- Holds nozzle and electrode holder on the barrel of a 100 kV powder gun. Operators undo it by hand every day.
- Datum: the shoulder behind the barrel's thread; lengths run forward.
- Thread on the barrel: M27 x 1.5, from 3 to 16 mm.
- Barrel: 24.6 mm in diameter at the thread's front end, then narrowing evenly to 23.6 mm at 63 mm, where it ends.
- Electrode holder: 22 mm in diameter up to 67 mm, then 19 mm up to 82 mm.
- Nozzle: a flange 19 mm in diameter from 82 to 87 mm, then 15 mm in diameter up to 100 mm. The last 4 mm must stay free for the spray.
- Tightening squeezes two soft sealing rings behind the holder, with about 25 N.
- It must insulate, and powder should slide off its outside. Keep it within 40 mm in diameter.
- 4,800 a year.

It is a long insulating sleeve with an inner shoulder that presses on the nozzle's flange. Acetal insulates, and its threads run smoothly without grease. At 4,800 a year a mould pays.

The shape suits a simple mould. Inside, every bore narrows toward the tip, so one core pulls out backward. Outside, it tapers from 34 mm and then curves to 20 mm at the tip, which also leaves no ledge for powder. The thread is cut afterwards on the lathe, 17 mm deep, so the mould needs no unscrewing core. About 3.5 mm of wall remains over it.

At 95 mm long it starts 0.5 mm ahead of the barrel's shoulder. That gap makes it tighten on the nozzle and not on the barrel. It ends 4.5 mm behind the nozzle's tip. The 34 mm diameter gives the hand enough grip for 25 N of squeeze.

The part in build123d (millimetres):

```python
"""Gun nut. z = 0 is its rear end, 0.5 mm ahead of the barrel's shoulder, and z runs forward.

GUN_NOSE (the barrel's shoulder) and NOZZLE_SEAT (the rear of the nozzle's flange) are measured from the gun body's rear face.
"""

from build123d import *

GUN_NOSE = 212
NUT_THREAD = 27
NUT_THREAD_L = 16
NUT_D = 34
NUT_L = 95
NUT_TIP_D = 20
NOZZLE_SEAT = 294
NOZZLE_FLANGE = (19, 5)
Z = Vector(0, 0, 1)
UP = (Align.CENTER, Align.CENTER, Align.MIN)
CUT = Mode.SUBTRACT


def facing(point, way, x_way=None):
    return Plane(Vector(point), x_dir=x_way, z_dir=way).location


def boss(d, points, way, length, mode=Mode.ADD):
    with Locations(*[facing(p, way) for p in points]):
        Cylinder(d / 2, length, align=UP, mode=mode)


def drill(d, points, way, depth):
    boss(d, points, way, depth, CUT)


NUT_REAR = GUN_NOSE + 0.5
NUT_SHOULDER = NOZZLE_SEAT + NOZZLE_FLANGE[1] - NUT_REAR
NUT_INSIDE = [(12.8, 0), (12.1, 68), (9.75, 81), (9.65, NUT_SHOULDER), (7.7, NUT_SHOULDER), (7.6, NUT_L)]
machined = True

with BuildPart() as nut:
    with BuildSketch(Plane.XZ):
        with BuildLine():
            Polyline((NUT_TIP_D / 2, NUT_L), *NUT_INSIDE[::-1], (NUT_D / 2, 0), (NUT_D / 2 - 0.6, 56))
            TangentArc((NUT_D / 2 - 0.6, 56), (NUT_TIP_D / 2, NUT_L), tangent=(-0.6, 56))
        make_face()
    revolve(axis=Axis.Z)
    if machined:
        drill(NUT_THREAD, [(0, 0, 0)], Z, NUT_THREAD_L + 1)

result = nut.part
```
